Three levelling valves per table, 450 a year in all, each need a support on the vertical edge of a steel plate. The edge offers two M5 threads 30 mm apart. Taking the line through them as datum, the valve's flat base, 30 x 40 mm, must lie 15 mm higher, with its axis 30 mm out from the edge. The valve is held from below by two M4 screws, at 10 mm out and 15 mm along from its axis and at the point opposite, and its bottom plug, 22 mm across the corners, must come out downward for service. The valve's lever applies up to 5 N, 85 mm to the side of the axis, and the support may give no more than 0.1 mm there.

A shelf with one bend does this. It is laser cut from 3 mm S355, folded on a brake and zinc plated. The shelf is 50 mm wide and 70 mm long, and its flange reaches 25 mm down, across the plate's edge, with two 5.5 mm holes 15 mm below the shelf's top.

A 23 mm window on the valve's axis lets the plug through, so the valve can be serviced in place. The two 4.5 mm holes lie diagonally opposite each other, so the valve can also be mounted turned by half a turn, and one bracket serves both hands.

Twist is the main movement. Counting only the 27 mm of steel left beside the window, 5 x 85 = 425 N·mm over 30 mm turns the shelf by 0.0007 rad, or 0.06 mm at the lever's end. The free corners are rounded at 3 mm.

The model, in OpenSCAD:

```openscad
// Valve bracket.

$fn = 96;
eps = 0.01;

LEG_Z = 105;
LEG_H = 377;
CAP_Z = LEG_Z + LEG_H;
CAP_T = 12;
BRACKET_THREAD = 5;
SHELF_Z = 503;
SHELF_L = 70;
SHELF_W = 50;
SHELF_T = 3;
SHELF_DROP = 25;
SHELF_HOLES = 30;
CORNER_R = 3;
SHELF_SCREW_H = CAP_Z + CAP_T / 2 - SHELF_Z;
SHELF_WINDOW = 23;  // the valve's bottom plug comes out through the window
VALVE_OUT = 30;
VALVE_SCREWS = [[10, 15], [-10, -15]];
CLEAR = [[3, 3.4], [4, 4.5], [5, 5.5], [6, 6.6], [8, 9]];
SHELF_SCREWS = [for (s = [-1, 1]) [0, s * SHELF_HOLES / 2, SHELF_SCREW_H]];

function arc(centre, r, from, to, steps = 24) =
    [for (i = [0 : steps])
        let (a = from + (to - from) * i / steps)
        centre + r * [cos(a), sin(a)]];

// Sheet bent once at an inside radius of t, its heel at the origin and its leg hanging.
module angle_section(across, drop, t) {
    bend = [2 * t, -2 * t];
    polygon(concat(
        arc(bend, 2 * t, 180, 90),
        [[across, 0], [across, -t]],
        arc(bend, t, 90, 180),
        [[t, -drop], [0, -drop]]
    ));
}

// Outline of one flange, along x from the heel, with its far corners rounded.
module flange(length) {
    hull() {
        translate([-eps, -SHELF_W / 2])
            square([length - CORNER_R, SHELF_W]);
        for (s = [-1, 1])
            translate([length - CORNER_R, s * (SHELF_W / 2 - CORNER_R)])
                circle(CORNER_R);
    }
}

module bent_sheet() {
    intersection() {
        rotate([90, 0, 0])
            linear_extrude(SHELF_W + 2 * eps, center = true)
                angle_section(SHELF_L, SHELF_DROP, SHELF_T);
        translate([0, 0, -SHELF_DROP - eps])
            linear_extrude(SHELF_DROP + 2 * eps)
                flange(SHELF_L);
        translate([-eps, 0, 0])
            rotate([0, 90, 0])
                linear_extrude(SHELF_L + 2 * eps)
                    flange(SHELF_DROP);
    }
}

module hole(d) {
    translate([0, 0, -eps])
        cylinder(d = d, h = SHELF_T + 2 * eps);
}

difference() {
    bent_sheet();
    translate([VALVE_OUT, 0, -SHELF_T]) {
        hole(SHELF_WINDOW);
        for (p = VALVE_SCREWS)
            translate(p)
                hole(lookup(4, CLEAR));
    }
    for (p = SHELF_SCREWS)
        translate(p)
            rotate([0, 90, 0])
                hole(lookup(BRACKET_THREAD, CLEAR));
}
```
